Three of these arms on an 8 mm shaft hold up a narrow flap under one edge of a drone's parcel, and swing it 90° down to let the parcel go. From the shaft axis, the flap is 3 mm thick with its underside 19 mm down, runs from 34 to 63 mm inward, and has two M3 screws at 41 and 54 mm. Between 20 and 25 mm inward the arm passes an opening 13 mm wide, from 17 to 26 mm below the axis and open at the bottom, where the arm swings out. A 3 mm cross pin fixes it to the shaft. In a parachute opening the middle arm carries about 153 N at 49 mm. The yearly need is 240, for use outdoors.

The flap lies below the shaft, so the arm has to drop beside it and then reach inward through a low opening. I mill that hook from 8 mm thick 6061-T6, which leaves 2.5 mm on each side of the opening.

The toe is 7 mm high, its top 19 mm below the axis, and clears the opening's upper edge by 2 mm. Its weakest section is where the inner corner's 7 mm radius ends, 15 mm from the axis. There 153 N × 34 mm bends a section of 8 × 7 mm, which gives 80 MPa.

The two M3 threads run right through the toe. The bore is 8.1 mm so that the arm slides along the shaft to its place; the cross pin then takes the torque. Both mouths of the bore are chamfered. The short horn above the hub carries no load.

The model, in OpenSCAD:

```openscad
// Claw: x runs inward from the shaft's axis, y up and z along the shaft.

$fn = 96;

PLATE_T = 3;
LEAD_IN = 0.5;
PIN_D = 3;
PIN_HUB = 8;
CLAW_T = 8;
CLAW_BORE = 8.1;
FLAP_TO = 63;
FLAP_DROP = 16;
FLAP_SCREWS = [41, 54];
SCREW_D = 3;
TOE_T = 7;
CLAW_PIN = [11, 0, 0];
PIN_DEPTH = 24;

toe = -FLAP_DROP - PLATE_T;
heel = toe - TOE_T;
eps = 0.01;

function unit(v) = v / norm(v);
function angle(v) = atan2(v.y, v.x);

// Points on an arc about c, from angle a0 to a1.
function arc(c, r, a0, a1, n = $fn) =
    [for (i = [0:n]) let (a = a0 + (a1 - a0) * i / n) c + r * [cos(a), sin(a)]];

// Centre of the circle through three points.
function centre(p, q, s) =
    let (u = q - p, v = s - p, d = 2 * (u.x * v.y - u.y * v.x))
    p + [v.y * (u * u) - u.y * (v * v), u.x * (v * v) - v.x * (u * u)] / d;

// Counterclockwise arc from p through q to s.
function three_point_arc(p, q, s) =
    let (c = centre(p, q, s), a0 = angle(p - c), a1 = angle(s - c))
    arc(c, norm(p - c), a0, a1 < a0 ? a1 + 360 : a1);

// Rounds the inner corner p between its neighbours a and b.
function inner_fillet(a, p, b, r) =
    let (
        u = unit(a - p),
        v = unit(b - p),
        half = acos(u * v) / 2,
        c = p + unit(u + v) * r / sin(half),
        mid = angle(p - c)
    )
    arc(c, r, mid + 90 - half, mid - 90 + half, 32);

module outline() {
    polygon(concat(
        three_point_arc([1, 20], [-11, -2], [13, heel]),
        [[FLAP_TO - 4, heel], [FLAP_TO - 2, toe]],
        inner_fillet([PIN_HUB + 7, toe], [PIN_HUB, toe], [PIN_HUB, toe + 7], 7),
        [[PIN_HUB, 4]],
        inner_fillet([PIN_HUB, 4], [2, 11], [4, 18], 5.5),
        [[4, 18]]
    ));
}

// A bore along z with both mouths chamfered.
module shaft_bore(d, h) {
    cylinder(d = d, h = h + 2 * eps, center = true);
    for (side = [0, 1])
        mirror([0, 0, side])
            translate([0, 0, h / 2 - LEAD_IN])
                cylinder(r1 = d / 2, r2 = d / 2 + LEAD_IN + eps, h = LEAD_IN + eps);
}

difference() {
    linear_extrude(height = CLAW_T, center = true)
        outline();

    shaft_bore(CLAW_BORE, CLAW_T);

    for (u = FLAP_SCREWS)
        translate([u, toe + eps, 0])
            rotate([90, 0, 0])
                cylinder(d = SCREW_D, h = TOE_T + 2 * eps);

    translate(CLAW_PIN)
        rotate([0, -90, 0])
            cylinder(d = PIN_D, h = PIN_DEPTH);
}
```
